This shaft lies across a robot's tilting tool head and carries torque from a ring gear to a mitre gear. Zero is the head's centre, positive towards the ring gear.

- Ring gear: inner face at 61 mm, 26 mm bore, six M5 screws on a 41 mm circle. Its mesh must be adjustable.
- Two bearings of 15 mm bore, side by side, from 38 to 52 mm.
- Mitre gear, from 18.5 to 37.5 mm: bore 14.97 mm, 5 mm keyway. It waits inside the head and is pressed on warm from the far end of the shaft. A shim between it and the two bearings, 0.5 mm as drawn, sets its mesh.
- A far bearing, 12 mm bore, from −39 to −31 mm.
- A spacer between far bearing and mitre gear, 14.1 mm bore, from −31 to 18.5 mm.

The bearings' carrier is fixed by six M4 screws, also on a 41 mm circle, which must be tightened with the shaft already in place. Their heads are 7 mm across and, like the carrier, end at 54 mm.

Peak torque is 40 N m, with about 2 kN of tooth force at the mitre gear. Greased. 2,000 a year.

Flange and shaft are one turning, so no joint lies between the ring gear and the 15 mm seat. Tempered 42CrMo4 is enough, because the shaft itself has no teeth or seal track. The seats are ground.

Diameters fall away from the flange: 15 mm for gear and bearings, 14 mm in the middle, 12 mm at the far end. The warm mitre gear passes the thin part freely and grips only on its seat, 0.03 mm tight, with a 5 mm key behind it. At 170 °C its bore has grown by 0.026 mm, so it still needs a press; much more heat would soften its hardened teeth. At 40 N m the 15 mm section sees 60 MPa of shear. Bending beside the mitre gear adds about 100 MPa.

The flange is 54 mm across and 6 mm thick. It has six M5 threads, and between them six 8 mm holes through which the carrier's screws are tightened. Its face at 60.5 mm leaves 0.5 mm for a shim.

The far end stops 0.5 mm inside its bearing, and an M5 end screw clamps the stack.

The part in FreeCAD (millimetres):

```python
"""Cross shaft."""

import math
import FreeCAD as App
import Part
from FreeCAD import Vector

LEAD = 0.5  # lead-in chamfer
SLIP = 0.04  # a spigot is so much under its bore
PITCH = {5: 0.8}
KEYWAY = {5: (3, 2.3, 5)}  # DIN 6885, by width: depth in shaft and hub, height of key


def polar(radius, angle):
    return radius * math.cos(math.radians(angle)), radius * math.sin(math.radians(angle))


def spots(circle, count, start=0):
    """The places of a bolt circle."""
    return [polar(circle / 2, start + 360 * k / count) for k in range(count)]


BEARINGS = {"6001": (12, 28, 8)}  # bore, outside, width
POCKET_Y = 52
TILT_Y = 36
RING_BOLTS = (41, 6, 30)  # circle, count, start
TRUNNION_BOLTS = (41, 6, 0)
RING_SEAT_Y = 60.5
RING_BORE = 26
MITRE_KEY = (15, 5, 16, 28)  # shaft, width, length, z
MITRE_Z0 = 18.5
CROSS_FAR_BEARING = 5 - TILT_Y - BEARINGS["6001"][2]  # on a thinner end, which the mitre gear passes freely
CROSS_END = CROSS_FAR_BEARING + 0.5
SPIGOT_R = (RING_BORE - SLIP) / 2

# half section as (radius, z)
CROSS_SHAFT = [
    (0, CROSS_END),
    (6 - LEAD, CROSS_END),
    (6, CROSS_END + LEAD),
    (6, CROSS_END + 9),
    (7, CROSS_END + 10),
    (7, MITRE_Z0),
    (7.5, MITRE_Z0 + 1.5),
    (7.5, POCKET_Y),
    (9.5, POCKET_Y),
    (9.5, RING_SEAT_Y - 6),
    (27, RING_SEAT_Y - 6),
    (27, RING_SEAT_Y - LEAD),
    (27 - LEAD, RING_SEAT_Y),
    (SPIGOT_R, RING_SEAT_Y),
    (SPIGOT_R, RING_SEAT_Y + 3 - LEAD),
    (SPIGOT_R - LEAD, RING_SEAT_Y + 3),
    (0, RING_SEAT_Y + 3),
]


def make_key(key):
    """A parallel key, where it lies on the +x side of its shaft."""
    shaft, width, length, z = key
    depth, _, height = KEYWAY[width]
    x, r = shaft / 2 - depth, width / 2
    z0, z1 = z - length / 2, z + length / 2
    a, b = Vector(x, -r, z0 + r), Vector(x, r, z0 + r)
    c, d = Vector(x, r, z1 - r), Vector(x, -r, z1 - r)
    outline = Part.Wire([
        Part.Arc(a, Vector(x, 0, z0), b).toShape(),
        Part.LineSegment(b, c).toShape(),
        Part.Arc(c, Vector(x, 0, z1), d).toShape(),
        Part.LineSegment(d, a).toShape(),
    ])
    return Part.Face(outline).extrude(Vector(height, 0, 0))


profile = [Vector(r, 0, z) for r, z in CROSS_SHAFT]
half_section = Part.Face(Part.makePolygon(profile + profile[:1]))
piece = half_section.revolve(Vector(0, 0, 0), Vector(0, 0, 1), 360)

# M5 and 8 mm holes through the flange
for x, y in spots(*RING_BOLTS):
    piece = piece.cut(Part.makeCylinder(2.5, 8, Vector(x, y, RING_SEAT_Y - 7)))
for x, y in spots(*TRUNNION_BOLTS):
    piece = piece.cut(Part.makeCylinder(4, 8, Vector(x, y, RING_SEAT_Y - 7)))

# M5 thread in the far end, with its deeper core hole
end = Vector(0, 0, CROSS_END)
piece = piece.cut(Part.makeCylinder((5 - PITCH[5]) / 2, 14 + 2.5 * PITCH[5], end))
piece = piece.cut(Part.makeCylinder(2.5, 14, end))

piece = piece.cut(make_key(MITRE_KEY))

result = piece
Part.show(result)
```
